Under a quadcopter's frame hangs a 103 g battery that users change by hand, without tools. This part holds it, and parks two plugs. Datum: centre of the frame's underside; x left, y back, z up.

- Battery: two cells along x, 74.5 long, 37.7 wide, 19 thick, axis at z −11.9. A hard landing pulls it down with 5 N.
- Frame holes at (±24, ±19.3) take 2 mm screws from above, reaching 6.5 mm down.
- Speed controller screws at (±15.25, ±15.25) end at z −2.3 in M2 nuts against the frame. They must never touch the cells.
- Keep a driver's way open at (±29.3, 1.5).
- Power plug: 5.2 mm wide, centred at y −25.4, held on its far side. Its waist, 2.4 long and 0.6 deep, lies at x 23.5.
- Balance plug: 8.5 x 4 x 7 at (24.3, 24.8, −4.7), with a 0.6 mm rib on its rear face.
- 500 a year.

Holding against 5 N and letting go by hand calls for springs, so four clips, each 11.5 mm wide, curl round the cells. They reach 40° past the widest line, which makes each open 2.5 mm as the battery passes. At about 6 N a millimetre that is 15 N a clip. They taper from about 2 mm at the root to 1.2 mm, to spread the bending. Four fingers with flared tips stop the battery sliding endways, with 0.3 mm of play at each end.

Blind pockets hold the controller's nuts, with nearly 0.8 mm of nylon left between the screw's hole and the battery. Corner posts 10 mm deep take the frame screws. One carries a key for the power plug's waist; beside another, a 9 mm spring tongue hooks the balance plug's rib.

Powder-printed PA12 makes all this in one piece. It is printed on end, so that the layers follow the clips' curve and bending does not peel them apart.

CAD program (build123d, mm):

```python
"""Battery cradle."""

from math import cos, radians, sin
from build123d import *

LEG_H, PLATE_T = 30, 3
BULGE_X = 32.5
WINDOW_X = 19.3
CRADLE_HOLE = (24, 19.3)
ESC_HOLE = 30.5 / 2  # the 30.5 mm square of flight stacks
CLEAR_M2 = 2.2
SINK_D = 4.2
PILOT = {2: 1.6, 1.7: 1.35, 1.4: 1.1}  # for thread-forming screws in nylon, which go in 2 d and their point
FRAME_SCREW_L = 9.5
PILOT_DEPTH = FRAME_SCREW_L - PLATE_T + 0.5
NUT_AF, NUT_H = 4, 1.6  # ISO 4032 M2
ARCH_Y = 1.5
FOOT_X = 29.3
CELL_D = 18.4
CELL_PITCH = 18.7
WRAP_T = 0.3
PACK_L = 74.5
PACK_Z = 18.1
PACK_R = CELL_D / 2 + WRAP_T
CRADLE_T = LEG_H - PACK_Z - PACK_R
FINGER_Y, FINGER_W = 8.2, 6
CLIP_XS, CLIP_ROOT, CLIP_TIP = (9.5, 21), 2, 1.2
CLIP_GAP = 0.7  # from a nut's boss to the pack's side, so that the clip beside it prints free
CLIP_WRAP, CLIP_RAMP, CLIP_PRELOAD = 40, 30, 0.25  # degrees round the cell past its widest line, degrees of the lead-in
POST_XS = (21.6, 26.5)
POST_Y = 22.7
POST_H = 10
BRIDGE_W = 14
NUT_BOSS = 6.8
XT_X = 29.8
WAIST_X, WAIST_L, WAIST_DEPTH = 6.3, 2.4, 0.6  # the plug's grip
BALANCE, BALANCE_AT = (8.5, 4, 7), (24.3, 24.8, 25.3)
BALANCE_GRIP, RIB_AT, RIB_L, RIB_H = 4, -3.2, 1, 0.6  # how far the plug stands out of its dock; its locking rib
TONGUE_L, TONGUE_ROOT, TONGUE_TIP = 9, 1.3, 0.9
HANGING = (Align.CENTER, Align.CENTER, Align.MAX)


def polar(r, angle):
    return r * cos(radians(angle)), r * sin(radians(angle))


def outline(corners):
    """A flat face through corners (x, y) or (x, y, radius)."""
    points = [c[:2] for c in corners]
    if sum(a[0] * b[1] - a[1] * b[0] for a, b in zip(points, points[1:] + points[:1])) < 0:
        points.reverse()
    with BuildSketch() as face:
        Polygon(*points, align=None)
        for x, y, radius in (c for c in corners if len(c) == 3):
            fillet(face.vertices().sort_by_distance((x, y, 0))[0], radius)
    return face.sketch


def across(y):
    """The plane at y, drawn in x and z; its normal points to the nose."""
    return Plane.XZ.offset(-y)


FOOT_HOLES = [(s * FOOT_X, ARCH_Y) for s in (1, -1)]


def clip_face():
    """One of the four clips, in y and z: tapered so that it bends evenly, curled under the cell, with a lead-in at its tip"""
    # Each gives 6 N a mm and opens 2.5; the pack rolls in, one cell first, at about 22 N, and pulls out at 17 to 21 N
    centre, cell_y = PACK_Z - LEG_H, CELL_PITCH / 2 - CLIP_PRELOAD
    side = CELL_PITCH / 2 + PACK_R
    on_cell = lambda r, angle: Vector(cell_y, centre) + Vector(*polar(r, -angle))
    barb, ramp = on_cell(PACK_R, CLIP_WRAP), Vector(*polar(2.8, CLIP_RAMP - 90))
    heel, toe = on_cell(PACK_R + CLIP_TIP, CLIP_WRAP - 8), barb + ramp
    with BuildSketch() as face:
        with BuildLine():
            ThreePointArc(on_cell(PACK_R, 0), on_cell(PACK_R, CLIP_WRAP / 2), barb)
            Polyline(barb, toe, toe + Vector(*polar(1.1, CLIP_RAMP)), heel)
            ThreePointArc(heel, on_cell(PACK_R + CLIP_TIP, CLIP_WRAP / 2), on_cell(PACK_R + CLIP_TIP, 0))
            Polyline(on_cell(PACK_R + CLIP_TIP, 0), (side + CLIP_ROOT, -CRADLE_T), (side + CLIP_ROOT, 0), (side - 1, 0), (side - 1, -CRADLE_T), (side, -CRADLE_T - 1), on_cell(PACK_R, 0))
        make_face()
        fillet(face.vertices().sort_by_distance(barb)[0], 0.4)
    return face.sketch


def balance_dock():
    """Parks the balance plug with its wire end standing out: a spring tongue hooks the rib on its side"""
    (x, y, z), height = [size / 2 + 0.1 for size in BALANCE], 2 * (LEG_H - BALANCE_AT[2])
    mouth, hook, over = BALANCE[0] / 2 - BALANCE_GRIP, RIB_AT + RIB_L / 2 + 0.1, y + RIB_H
    root, back = hook - TONGUE_L, over + TONGUE_ROOT
    with BuildPart() as dock:
        plan = [(root - 2, -y), (POST_XS[0] - BALANCE_AT[0], -y), (POST_XS[0] - BALANCE_AT[0], -y - 0.4), (mouth, -y - 0.4), (mouth, y - 0.5), (root, y - 0.5), (root, back), (root - 2, back, 1)]
        extrude(outline(plan), height / 2, both=True)
        pocket = [(-x, -z - 0.1), (mouth - 1, -z - 0.1), (mouth, -z - 0.6), (mouth, z + 0.6), (mouth - 1, z + 0.1), (-x, z + 0.1)]  # roof and floor lead in
        extrude(across(-y) * outline(pocket), 2 * y, dir=(0, 1, 0), mode=Mode.SUBTRACT)
        tongue = [(root, over), (hook, over), (hook + RIB_H, y - 0.1), (hook + RIB_H + 0.3, y - 0.1), (mouth, over + 0.3), (mouth, over + TONGUE_TIP, 0.3), (hook, over + TONGUE_TIP), (root, back)]  # a ramp each way
        extrude(outline(tongue), BALANCE[2] / 2, both=True)
    return dock.part


centre, cell_y, end = PACK_Z - LEG_H, CELL_PITCH / 2, PACK_L / 2
finger_in, finger_out = FINGER_Y - FINGER_W / 2, FINGER_Y + FINGER_W / 2
back, rail = cell_y + PACK_R + CLIP_ROOT, ESC_HOLE - NUT_BOSS / 2
dock_x = BALANCE_AT[0] + BALANCE[0] / 2 - BALANCE_GRIP
with BuildPart() as cradle:
    plan = [(0, 0), (BULGE_X - 0.1, 0), (BULGE_X - 0.1, finger_in, 2.4), (35, finger_in), (35, finger_out), (32, 12.5, 3), (30, 19, 3), (POST_XS[1], back),
            (CLIP_XS[0], back), (CLIP_XS[0], rail), (WINDOW_X, rail), (WINDOW_X, BRIDGE_W / 2), (0, BRIDGE_W / 2)]
    extrude(outline(plan), -CRADLE_T)
    # The post's corner is cut back: a lead-in for the plug beside it, and room for a fingertip
    extrude(outline([(POST_XS[0], ESC_HOLE), (POST_XS[1], ESC_HOLE), (POST_XS[1], POST_Y - 1.3), (dock_x, POST_Y), (POST_XS[0], POST_Y)]), -POST_H)
    with Locations((ESC_HOLE, ESC_HOLE)):
        Cylinder(cell_y + PACK_R - CLIP_GAP - ESC_HOLE, 6, align=HANGING)
    with BuildSketch(Plane.YZ):
        with Locations((cell_y, centre)):
            Circle(PACK_R)
    extrude(amount=end, mode=Mode.SUBTRACT)
    extrude(Plane.YZ.offset(CLIP_XS[0]) * clip_face(), CLIP_XS[1] - CLIP_XS[0], dir=(1, 0, 0))
    finger = [(BULGE_X, 0), (end + 1.2, 0, 1.5), (end + 2.8, -1.8, 1), (end + 2.1, -4.5, 2), (end + 4, -6.6), (end + 3, -7.4), (end + 0.3, -4.9, 2), (end + 0.3, -CRADLE_T + 0.4, 1.2), (BULGE_X, -CRADLE_T + 0.4)]
    extrude(across(FINGER_Y) * outline(finger), FINGER_W / 2, both=True)
    with Locations(CRADLE_HOLE):
        Cylinder(PILOT[2] / 2, PILOT_DEPTH, align=HANGING, mode=Mode.SUBTRACT)
    with BuildSketch():  # a blind pocket keeps the controller's nut and screw off the cells
        with Locations((ESC_HOLE, ESC_HOLE)):
            RegularPolygon(NUT_AF / 2 + 0.15, 6, major_radius=False)
    extrude(amount=-NUT_H - 0.1, mode=Mode.SUBTRACT)
    with Locations((ESC_HOLE, ESC_HOLE)):
        Cylinder(CLEAR_M2 / 2, 2.8, align=HANGING, mode=Mode.SUBTRACT)
    mirror(about=Plane.XZ)
    with Locations(FOOT_HOLES[0]):  # the way to the arch's screw, over the valley between the cells
        Cylinder(SINK_D / 2, CRADLE_T, align=HANGING, mode=Mode.SUBTRACT)
    mirror(about=Plane.YZ)
    with Locations((XT_X - WAIST_X, -POST_Y)):  # key in the power plug's waist
        Box(WAIST_L - 0.4, 2 * WAIST_DEPTH, POST_H, align=HANGING)
    add(Pos(*BALANCE_AT) * Pos(0, 0, -LEG_H) * balance_dock())

result = cradle.part
```
